When power fails, a pin springs up beside a robot's motor shaft and has to catch something that turns with it. This part is what it catches.

- Shaft: 31 mm across, with flats; up to 2,020 rpm. The gear behind it is 101:1.
- Two friction discs, 41 mm outside, are driven by the flats and squeeze the part with 280 N. It must slip between them at about 4 N m, so that a stop does not break the gear.
- Pin: 6 mm across, on a 57 mm radius. It needs about 7 ms to rise.
- While power is on, a 2 mm rod on the pin's axis stands in the part's plane and must not be touched.
- From rest, the joint may turn at most 1.3° before it is caught.
- It survives being stopped from full speed.
- Dry inside a closed housing; 6,000 a year.

The number of spokes comes from two limits. Two spokes let the joint turn 180 / 101 = 1.8°, too far. Three give 1.2°, and at 2,020 rpm one passes every 9.9 ms, which lets the pin rise. Four would leave 7.4 ms, less 0.7 for the width of spoke and pin, which is too short.

The spokes end at 55.5 mm, 0.5 mm short of the rod but 1.5 mm into the pin's path. The 31.2 mm bore turns freely on the shaft, and the 41 mm hub matches the friction discs.

In a stop, the star's own swing loads one spoke far more than the 4 N m of slip. So it is light, 2 mm thick, and each spoke tapers toward a 2.5 mm tip, with 5 mm fillets at the hub. That spreads the bending stress nearly evenly. I estimate 980 MPa in a stop from full speed, to be tested.

Stainless 420 hardened to 50 HRC yields near 1,400 MPa. The flat outline is cut from sheet before hardening.

The model, in build123d:

```python
"""Large brake star. Light, with spokes of even strength, so that one of them stops the star's own swing from top speed: 950 to 1020 MPa, where it yields at 1400."""

import math
from dataclasses import dataclass
from build123d import *

KEYHOLE = {  # thread: wide end, slot, twist, rim, gap for the spanner, screw length, thread depth, depth of the port's ring
    3: (6.8, 3.4, 8, 2.5, 4.5, 10, 8.2, 10.2),
    4: (8.5, 4.5, 9, 3, 5, 12, 10.2, 12.7),
    6: (12, 6.6, 10, 3.5, 6.5, 16, 14.2, 17.3),
}
COUPLING_SCREWS = 10
SPIGOT = 5
SEAM_STEP = 1.7  # both lands lie this far under the housing's skin


@dataclass(frozen=True)
class Coupling:
    """Ten hexagon screws in a port, and the keyhole rim that twists under their heads. z = 0 is the port's face, +x the alignment screw."""

    port: float
    rim_d: float
    circle: float
    pilot: float
    m: int
    bore: float = 0  # of a tube's end ring
    thicker: float = 0  # added to the rim
    shallower: float = 0  # taken off the threads, where the gear's grease room lies behind them

    def __post_init__(self):
        wide, slot, twist, rim, gap, screw, depth, ring = KEYHOLE[self.m]
        rim += self.thicker
        depth -= self.shallower
        vars(self).update(wide=wide, slot=slot, rim=rim, gap=gap, screw=screw, depth=depth, neck=rim + gap, ring=ring,
                          twist=math.degrees(2 * twist / self.circle), angles=[(k + 0.5) * 360 / COUPLING_SCREWS for k in range(COUPLING_SCREWS)])


LARGE_SEAM = Coupling(port=147, rim_d=150, circle=134, pilot=120, m=6)
BEARING_WIDTH = 7
BEARING_LIP = 1.5
CLIP = 0.8
SHAFT_SEAL = 4
GREASE_WEB = 1.2
LINING = 1
LINING_WIDTH = 5
SPRING_CONE = 0.15
STAR, LINING_CLEAR = 2, 0.8
PIN_LENGTH = 12
PIN_CLEAR = 0.8
ROD_D = 2
GUIDE_LENGTH = 10
BOSS = 12
GUARD = (20, 3, 8)  # the wall between brake star and motor leads: wide, thick, high
PLATE, SPACER, BOARD = 4, 3.5, 1.6
CHIP = 1
MAGNET_GAP = 0.5
MAGNET_RING = 3.5
RING_SHIM = 1


@dataclass(frozen=True)
class Size:
    """One size of joint. z runs from the output to the lid, x out of the side port; the two axes cross at the origin."""

    name: str
    d: float
    out: float  # output face
    seam: Coupling
    rim: float  # where the slanted lid seat crosses the axis
    slant: float
    top: float
    saddle: float  # the lid's skirt keeps this far from the side port's axis
    post_r: float
    post_angles: tuple
    pillar: float  # this and all below
    wall: float
    hub: float
    gear: tuple  # frame size, outside, screw circle, thread, length, bearing width, brim, screw length
    spline: tuple  # flexspline; circular spline's outside, width, screw circle, screw length
    motor: tuple  # outside, bore, stack, winding head, slots, poles
    shelf: float
    tube: float
    tube_bearing: float
    brake_angle: float
    lead_angle: float
    key_angle: float  # from here a straight key reaches both encoders' set screws
    tie_posts: tuple  # the pillars that take the wires from the side port and from the wire tube
    clutch: tuple  # a disc spring's thickness, free height and N as fitted
    star: tuple  # the brake star's spokes: number, root, tip, fillet
    board_angles: tuple
    bridge: tuple  # a power transistor's length, how far it lies from the motor socket; that socket's pins a phase, radius and angle

    def __post_init__(self):
        s = vars(self)
        s.update(zip(("frame", "gear_d", "gear_circle", "m", "gear_length", "race", "brim", "gear_screw"), self.gear))
        s.update(zip(("flex_d", "spline_d", "spline_width", "spline_circle", "output_screw"), self.spline))
        s.update(zip(("stator_d", "stator_bore", "stack", "winding", "slots", "poles"), self.motor))
        s.update(zip(("fet", "fet_x", "phase_pins"), self.bridge))
        s.update(seam_land=self.d - 2 * SEAM_STEP, tube_bore=self.tube - 3, tube_start=-self.out - SPIGOT - 1)
        s.update(shaft_bore=self.tube + 2, tail=self.tube + 6, journal=self.tube + 10, cam_seat=self.tube + 12, rotor_seat=self.tube + 15, bearing=self.tube + 22)
        s.update(disc_d=self.tube + 32, ring_d=self.tube + 14, room_r=self.d / 2 - self.wall, pin_r=self.stator_d / 2 + 3)
        s.update(plate_r=self.room_r - 2, board_r=self.room_r - 2.5, screw_r=self.room_r - 7, optic_r=self.disc_d / 2 - 3.5, chip_r=self.tube / 2 + 5)
        s.update(star_r=self.pin_r - ROD_D / 2 - 0.5, lining_d=self.tail + 2 * LINING_WIDTH, seal_land=self.cam_seat + 3, ring_seat=self.tube - 1)
        s.update(boss_r=self.star_r + 1, tie_angles=[self.post_angles[k] for k in self.tie_posts])
        s.update(notch_r=self.room_r - 5, lead_way=(self.room_r + self.boss_r + GUARD[1]) / 2, gear_start=15 * (len(self.post_angles) != 4))
        s.update(power_r=0.72 * self.board_r, bus_r=0.48 * self.board_r, socket_angles=[a + 32 for a in self.tie_angles])
        s.update(motor_socket=polar(*self.bridge[3:])[:2], brake_socket=(0.64 * self.board_r, self.brake_angle + 30))
        s.update(front=self.seam.neck - self.out, spline_z=self.hub - self.out)
        s.update(seat=self.spline_z + self.gear_length)
        s.update(race_z=self.seat - self.brim - self.race, stack_z=self.seat + 1 + self.winding)
        s.update(bulkhead=self.stack_z + self.stack + self.winding + 1, lead_floor=self.stack_z + self.stack + 0.5, seal_z=self.seat - GREASE_WEB - SHAFT_SEAL)
        s.update(bearing_z=self.bulkhead + 2, bearing_top=self.bulkhead + 2 + BEARING_WIDTH)
        s.update(back=self.bearing_top + BEARING_LIP)
        s.update(star_z=self.back + LINING_CLEAR + LINING, plate_z=self.back + BOSS)
        s.update(spring_z=self.star_z + STAR + LINING, clip_z=self.star_z + STAR + LINING + 3 * (self.clutch[0] + SPRING_CONE), guide_z=self.star_z - PIN_CLEAR - GUIDE_LENGTH)
        s.update(disc_z=self.clip_z + CLIP, shaft_end=self.plate_z - 1, pin_z=self.star_z - PIN_CLEAR - PIN_LENGTH, board_z=self.plate_z + PLATE + SPACER)
        s.update(ring_z=self.board_z + BOARD + CHIP + MAGNET_GAP, boss_z=self.plate_z + PLATE + self.pillar)
        s.update(tube_end=self.ring_z + MAGNET_RING + RING_SHIM, code_hub=self.shaft_end - self.disc_z)


LARGE = Size("Large", d=151, out=89.3, seam=LARGE_SEAM, rim=48, slant=20, top=87, saddle=79, post_r=60, post_angles=(30, 90, 150, 210, 270, 330), pillar=40, wall=4.5, hub=14.5,
             gear=(32, 142, 132, 5, 42, 23, 4, 40), spline=(82, 110, 14, 100, 25), motor=(108, 76, 26, 7, 18, 16), shelf=13, tube=25, tube_bearing=32,
             brake_angle=120, lead_angle=240, key_angle=165, tie_posts=(0, 2), clutch=(0.6, 1.45, 280), star=(3, 13, 2.5, 5), board_angles=(76, 196, 312), bridge=(6, 6.2, 2, 40, -16))


def polar(r, angle, z=0):
    return (r * math.cos(math.radians(angle)), r * math.sin(math.radians(angle)), z)


s = LARGE

spokes, root, tip, blend = s.star
with BuildPart() as star:
    with BuildSketch() as outline:
        Circle(s.lining_d / 2)
        with PolarLocations(0, spokes):
            Polygon((0, -root / 2), (s.star_r, -tip / 2), (s.star_r, tip / 2), (0, root / 2), align=None)
        fillet([v for v in outline.vertices() if math.hypot(v.X, v.Y) < s.star_r - 1], blend)
        Circle(s.tail / 2 + 0.1, mode=Mode.SUBTRACT)
    extrude(amount=STAR)

result = star.part
```
